Four sprung posts carry the floating cover of a robotic mower. We need the flexible element in each post. It should stand rigid while the mower works on a slope, then give way when the cover hits something, and return to the same place.

Datum is the lower shoulder. A round plastic spigot, 11.3 mm across and 13 mm long, stands up from it. A matching one points down from the upper shoulder, about 32 mm higher. The cover rests on a ball 50 mm above the lower shoulder.

On the steepest slope the cover pushes each ball sideways with about 3 N, and we want nearly twice that before anything moves. A collision can come from any direction, and shifts the ball by up to 10 mm fore and aft and 5 mm to each side, where the cover meets its stops. The joint also has to hold 27 N of pull. There is rubber round it, 20.5 mm inside at its narrowest, but assume damp. 32,000 a year.

An ordinary spring starts to move with the first newton, and the cover would sag on every slope. A close-wound coil with initial tension stays shut until the load opens it, and it bends the same way in all directions.

I wind 2 mm stainless spring wire to 11 mm inside, 15 turns. The coil is 32 mm long and 15 mm across. It is 0.3 mm tighter than the spigots and grips them. They fill 26 mm of its length, which leaves three turns free to bend.

The bend's middle is 34 mm below the ball. With 30 N wound in, the coil opens at 30 × 6.5 / 34 = 5.7 N at the ball, nearly twice the slope's 3 N. The wound-in shear stress is 8 × 30 × 13 / (π × 2³) = 124 MPa, which a coiler can hold at this ratio of coil to wire. Past that it yields at about 1.75 N/mm, and 10 mm takes a bend of 17°. The 27 N pull stays below the 30 N, so the coil doesn't stretch.

CAD program (CadQuery, mm):

```python
"""Bump spring. Close-wound with 30 N of initial tension: the four posts stand straight up to 23 N, twice the cover's weight down a 27 degree slope, and then yield at 7 N a millimetre."""

import math

import cadquery as cq

COIL_ID = 11
COIL_WIRE = 2
COIL_TURNS = 15
COIL_PITCH = 2.01

radius = (COIL_ID + COIL_WIRE) / 2
path = cq.Wire.makeHelix(COIL_PITCH, COIL_TURNS * COIL_PITCH, radius, center=cq.Vector(0, 0, COIL_WIRE / 2))
start = cq.Plane(
    origin=(radius, 0, COIL_WIRE / 2),
    xDir=(1, 0, 0),
    normal=(0, 2 * math.pi * radius, COIL_PITCH),
)
spring = cq.Workplane(start).circle(COIL_WIRE / 2).sweep(path, isFrenet=True)

result = spring
```
